On a walking desk robot this piece closes the pelvis outside the right hip's turning joint. From the point midway between the hips (x forward, y left, z up), the core meets it at y = -30 from x = -36 to 10, with M2 inserts at (x, z) = (9, 31.55), (-21, 31.55) and (-33.3, 42), a round 2.8 mm hole at (-33.3, 47.5) and a slotted one at (6.8, 52). The joint's axis is x = -6, y = -30: a 23 mm bearing ring at z = 29.3 to 33.3, already placed in height by the core, pulls outward with up to 54 N; above it a drive fills x -30.5 to 3.5, y -20 to -40, z 36.5 to 59.5, plugged from behind, under a springy tongue of the core that reaches y = -39 at z = 59.9 to 61.3. The leg turns below z = 27.5, and the forearm hangs beyond y = -50; 40 a year, indoors.

The core already sets the bearing's height, so this half must clamp the ring and nothing else. Its seat is open below the ring and leaves 0.4 mm above it, and a 0.2 mm gap at the seam lets the screws draw it tight.

It is PA12, powder-printed upright. The seat is then milled, because a printed surface is too rough for a bearing.

Two of the three screws stand 15 mm either side of the axis, in lugs close to the ring. Each takes 27 N, or 11 MPa under its head, well below nylon's yield. The screw holes are 2.4 mm and the pegs 2.4 mm in diameter, which leaves room for the scatter of two printed parts.

The wall round the ring is 1.7 mm thick. Above it the pocket is flared and leaves 0.4 mm at the drive's top and bottom faces. The space over the drive stays open for the tongue, and a passage behind it takes the outer plug.

CAD program (CadQuery, mm):

```python
"""Pelvis side right."""

import cadquery as cq

HIP_Y = 30
HIP_YAW_X = -6
WALL, PLAY = 1.8, 0.15  # shell wall, play round what lies in a pocket
DRAW = 0.2
FLOAT = 0.4  # play at each face of a servo that slides sideways into a sintered slot
FACE = 14.5
PELVIS_BOTTOM, PELVIS_STEP, PELVIS_TOP, PELVIS_BACK = 28.3, 34.7, 61.7, -36
PELVIS_PLAN = [(10, 17), (10, HIP_Y + 4), (1, HIP_Y + 13.5), (-28, HIP_Y + 12.5), (PELVIS_BACK, HIP_Y + 7), (PELVIS_BACK, 17)]
SERVO_W = 20
SERVO_T = 23
SERVO_NOSE, SERVO_TAIL, SERVO_CORNER = 9.5, 24.5, 6
YAW_BEARING = (17, 23, 4)
HEAD_BORE = 3.4
BOSS_D = 6.5
M2_MEDIUM = 2.4  # ISO 273 medium, where a sintered piece's pattern of screws must all go in at once
SHELL_GRIP = 2

HUB_TOP = 20.5  # from a servo's middle to the plate that its hub hangs on
HUB_SEAT = (17.01, 4.2)
RING_AT = FACE + HUB_SEAT[1] - YAW_BEARING[2]
CLAMP_AT = 15  # how far from its axis the screws draw a split seat shut
LEAF_W, LEAF_T, LEAF_PAD, LEAF_SLIT = 18, 1.4, (3.5, 9), 0.6  # a yaw servo's leaf; where its pad begins and ends, past the axis
HIP_YAW_Z = 48
PEG_D, PEG_H = 2.4, 2.5  # the pegs by which one half of a housing finds the other
PELVIS_PEGS = [(-33.3, 47.5), (6.8, 52)]
BAY_X = -22.4
SHELF_Z = 51
YAW_LEAD_WAY = [(BAY_X, HIP_Y + 9), (-30.5, HIP_Y + 9), (-34.4, HIP_Y + 6)]  # behind a hip yaw servo, to its outer socket
HIP_CLAMPS = [(HIP_YAW_X + way * CLAMP_AT, PELVIS_BOTTOM + BOSS_D / 2) for way in (1, -1)]
PELVIS_SCREWS = [*HIP_CLAMPS, (-33.3, 42)]


def pelvis_skin():
    skin = (
        cq.Workplane("XY", origin=(0, 0, PELVIS_STEP))
        .polyline(PELVIS_PLAN)
        .close()
        .extrude(PELVIS_TOP - PELVIS_STEP)
        .faces("<Z or >Z")
        .edges()
        .chamfer(1.2)
    )
    # the hip bearings' clamps
    clamp = (
        cq.Workplane("XY", origin=(HIP_YAW_X, HIP_Y, PELVIS_BOTTOM))
        .circle(26.4 / 2)
        .extrude(PELVIS_STEP + 2 - PELVIS_BOTTOM)
    )
    (front, _), (rear, _) = HIP_CLAMPS
    lugs = (
        cq.Workplane("XZ", origin=(0, HIP_Y + 3, 0))
        .polyline([
            (rear - 3, PELVIS_BOTTOM),
            (front + 3, PELVIS_BOTTOM),
            (front + 3, PELVIS_STEP),
            (front, PELVIS_STEP + 3),
            (rear - 3, PELVIS_STEP + 3),
        ])
        .close()
        .extrude(9.2)
        .edges("|Y")
        .edges("<Z")
        .fillet(2)
    )
    return skin.union(clamp).union(lugs)


def yaw_slot():
    """The room of a yaw servo in a housing that is split along its axis, flared at the seam."""
    length = SERVO_NOSE + SERVO_TAIL + 2 * PLAY
    height = SERVO_T + 2 * FLOAT
    middle = HIP_YAW_X + (SERVO_NOSE - SERVO_TAIL) / 2
    room = (
        cq.Workplane("XY", origin=(middle, HIP_Y, HIP_YAW_Z))
        .box(length, SERVO_W + 2 * PLAY, height)
        .edges("|Z and >X")
        .fillet(SERVO_CORNER + PLAY)
        .edges("|Z and <X")
        .fillet(1)
    )
    flare = (
        cq.Workplane("XZ", origin=(middle, HIP_Y + 0.5, HIP_YAW_Z))
        .rect(length, height)
        .workplane(offset=0.5)
        .rect(length + 1, height + 1)
        .loft(ruled=True)
    )
    return room.union(flare)


def leaf_room():
    return cq.Workplane("XY", origin=(HIP_YAW_X, HIP_Y, HIP_YAW_Z + SERVO_T / 2 - FLOAT)).box(
        LEAF_W + 2 * LEAF_SLIT,
        LEAF_PAD[1] + LEAF_SLIT,
        LEAF_T + LEAF_SLIT + 2 * FLOAT,
        centered=(True, False, False),
    )


def yaw_seat():
    """Round a horn, the cap that only clamps a 6703's outer ring."""
    r, low = YAW_BEARING[1] / 2, RING_AT - FLOAT
    return (
        cq.Workplane("XY", origin=(HIP_YAW_X, HIP_Y, HIP_YAW_Z - HUB_TOP))
        .circle(r)
        .extrude(HUB_TOP - low)
        .faces(">Z")
        .workplane()
        .circle(r - 1)
        .extrude(low - SERVO_T / 2)
    )


def make_pelvis_side_left():
    outer_half = cq.Workplane("XY", origin=(0, HIP_Y, 0)).box(200, 30, 200, centered=(True, False, True))
    draw_gap = cq.Workplane("XY", origin=(-10, HIP_Y, PELVIS_BOTTOM)).box(
        60, DRAW, PELVIS_STEP + 4 - PELVIS_BOTTOM, centered=(True, False, False)
    )
    lead_way = (
        cq.Workplane("XY", origin=(0, 0, SHELF_Z))
        .polyline([(BAY_X, HIP_Y), *YAW_LEAD_WAY, (YAW_LEAD_WAY[-1][0], HIP_Y)])
        .close()
        .extrude(PELVIS_TOP - WALL - SHELF_Z)
    )
    pegs = (
        cq.Workplane("XZ", origin=(0, HIP_Y + 0.5, 0))
        .pushPoints(PELVIS_PEGS)
        .circle(PEG_D / 2)
        .extrude(PEG_H + 0.5)
        .faces("<Y")
        .edges()
        .chamfer(0.3)
    )
    # Clearance holes, counterbored from the seat outward.
    seats = cq.Workplane("XZ", origin=(0, HIP_Y + SHELL_GRIP, 0)).pushPoints(PELVIS_SCREWS)
    holes = seats.circle(M2_MEDIUM / 2).extrude(SHELL_GRIP + 0.1)
    bores = (
        cq.Workplane("XZ", origin=(0, HIP_Y + SHELL_GRIP, 0))
        .pushPoints(PELVIS_SCREWS)
        .circle(HEAD_BORE / 2)
        .extrude(-15)
    )
    return (
        pelvis_skin()
        .intersect(outer_half)
        .cut(yaw_slot())
        .cut(leaf_room())
        .cut(draw_gap)
        .cut(yaw_seat())
        .cut(lead_way)
        .union(pegs)
        .cut(holes)
        .cut(bores)
    )


left = make_pelvis_side_left()

result = left.mirror("XZ")
```
